- Keeps a strapped-on 89 g battery from sliding on a quadcopter's top plate during aerobatics.
- Stuck to the flat plate. Datum: craft centre, x aft, y right, in mm.
- The plate's half width is 13.4 at x -13, 11.9 at -10, 11.5 at 3, 11 at 15 and 10.3 at 41.
- Screw heads, 3.5 across and 1.3 high, stand at (10, ±10), (18.4, ±7.4), (47, 0), (54.3, ±9.4), (-18.5, ±11.2) and (-19.5, 0). They must not touch the battery.
- Plate openings to leave free, on both sides of the centreline: x 22.8 to 43.2, y 2.3 to 4.5; x 11.8 to 21.3, y 2 to 4.4; x -8.3 to 5.5, y 2.6 to 5.7; x -14.8 to -12, y 3 to 8.7.
- Battery and an action camera press with up to 7.5 N.
- Sun, dust and damp grass. 6,000 a year.

Thickness comes first. At 1.5 mm the pad stands 0.2 mm above the 1.3 mm screw heads, so the battery rests on rubber and not on steel. More would only add weight and lift the battery.

EPDM stands up to sun and weather. The pad is pressed in a mould, because the cavity forms the outline and the gripping texture together; a pad cut from plain sheet would be smooth. The texture is a staggered field of square pits, 0.8 mm wide and 0.3 mm deep, in rows repeating every 1.9 mm. Pits stop short of every edge, so the rim stays whole and does not tear.

In plan it is about 66 mm long. The rear is one piece. Ahead of x 10.5 it splits into two legs that pass outside the plate's front openings and leave the camera screw free. The rear openings are repeated in the pad. Clearances 4.5 mm across are cut for five of the screw heads; four of them break out at the pad's sides and one at its tail.

The model, in FreeCAD:

```python
"""Grip pad."""

import math
import FreeCAD as App
import Part
from FreeCAD import Vector

PAD_T = 1.5
SIDES = (-1, 1)
HEAD_D = 3.5
STACK = 10  # half of the 20 x 20 flight stack standard
VTX_HOLES = [(18.4, -7.4), (18.4, 7.4), (47, 0)]
KNURL_PITCH, KNURL_PIT, KNURL_DEPTH = 1.9, 0.8, 0.3


def both_sides(half):
    """A half outline of (x, y, radius) and its mirror image."""
    return half + [(x, -y, r) for x, y, r in reversed(half) if y]


def pair(x, y):
    return [(x, side * y) for side in SIDES]


def outline(corners):
    """A face through corners (x, y, radius)."""
    points = [Vector(x, y, 0) for x, y, r in corners]
    arcs = []
    for i, (x, y, r) in enumerate(corners):
        p = points[i]
        a = (points[i - 1] - p).normalize()
        b = (points[(i + 1) % len(points)] - p).normalize()
        angle = a.getAngle(b) / 2
        tangent = r / math.tan(angle)
        middle = p + (a + b).normalize() * (r / math.sin(angle) - r)
        arcs.append((p + a * tangent, middle, p + b * tangent))
    edges = []
    for i, arc in enumerate(arcs):
        edges.append(Part.LineSegment(arcs[i - 1][2], arc[0]).toShape())
        edges.append(Part.Arc(*arc).toShape())
    return Part.Face(Part.Wire(edges))


def flipped(corners):
    return [(x, -y, r) for x, y, r in corners]


TOP_WINDOWS = [  # in top plate and grip pad alike
    [(22.8, 2.3, 0.5), (24, 4.5, 0.5), (42, 4, 0.5), (43.2, 2.3, 0.5)],
    [(11.8, 2, 0.5), (11.8, 4.4, 0.5), (20.5, 3.9, 0.5), (21.3, 2.4, 0.5)]]

half = [(10.5, 0, 0.5), (6.5, 2.4, 0.5), (6.5, 4.2, 0.5), (-0.8, 4.4, 0.8), (-2, 5.7, 0.8), (-5, 5.7, 0.8), (-8, 2.5, 0.5), (-12, 2.5, 0.5), (-12.8, 8.7, 0.9), (-14.8, 8.7, 0.9),
        (-14.8, 3, 0.5), (-18, 3, 0.5), (-19.8, 5.2, 0.5), (-18.6, 8.5, 0.5), (-16.2, 10, 0.8), (-16.2, 12.3, 0.5), (-12, 12.3, 0.5), (-9.5, 10.5, 0.5), (24.5, 9.3, 0.5), (26, 8, 0.5),
        (34.5, 7.8, 0.5), (36, 8.7, 0.5), (41.5, 8.4, 0.5), (48, 0, 0.5)]
windows = [outline(w) for window in TOP_WINDOWS for w in (window, flipped(window))]
holes = [Part.Face(Part.Wire(Part.Circle(Vector(x, y, 0), Vector(0, 0, 1), HEAD_D / 2 + 0.5).toShape()))
         for x, y in pair(STACK, STACK) + VTX_HOLES]
face = outline(both_sides(half)).cut(windows + holes).Faces[0]
pad = face.extrude(Vector(0, 0, PAD_T))

step = KNURL_PITCH / 2
rim = [q for edge in face.Edges for q in edge.discretize(Number=2 + int(4 * edge.Length))]
grid = [Vector(i * step, j * step, 0) for i in range(-20, 50) for j in range(-13, 14) if (i + j) % 2 == 0]
pit = Part.makeBox(KNURL_PIT, KNURL_PIT, 2 * KNURL_DEPTH, Vector(-KNURL_PIT / 2, -KNURL_PIT / 2, -KNURL_DEPTH))
pit.rotate(Vector(0, 0, 0), Vector(0, 0, 1), 45)
pits = [pit.translated(p + Vector(0, 0, PAD_T)) for p in grid
        if min(p.distanceToPoint(q) for q in rim) > KNURL_PIT
        and pad.isInside(p + Vector(0, 0, PAD_T / 2), 1e-6, False)]

result = pad.cut(pits)
Part.show(result)
```
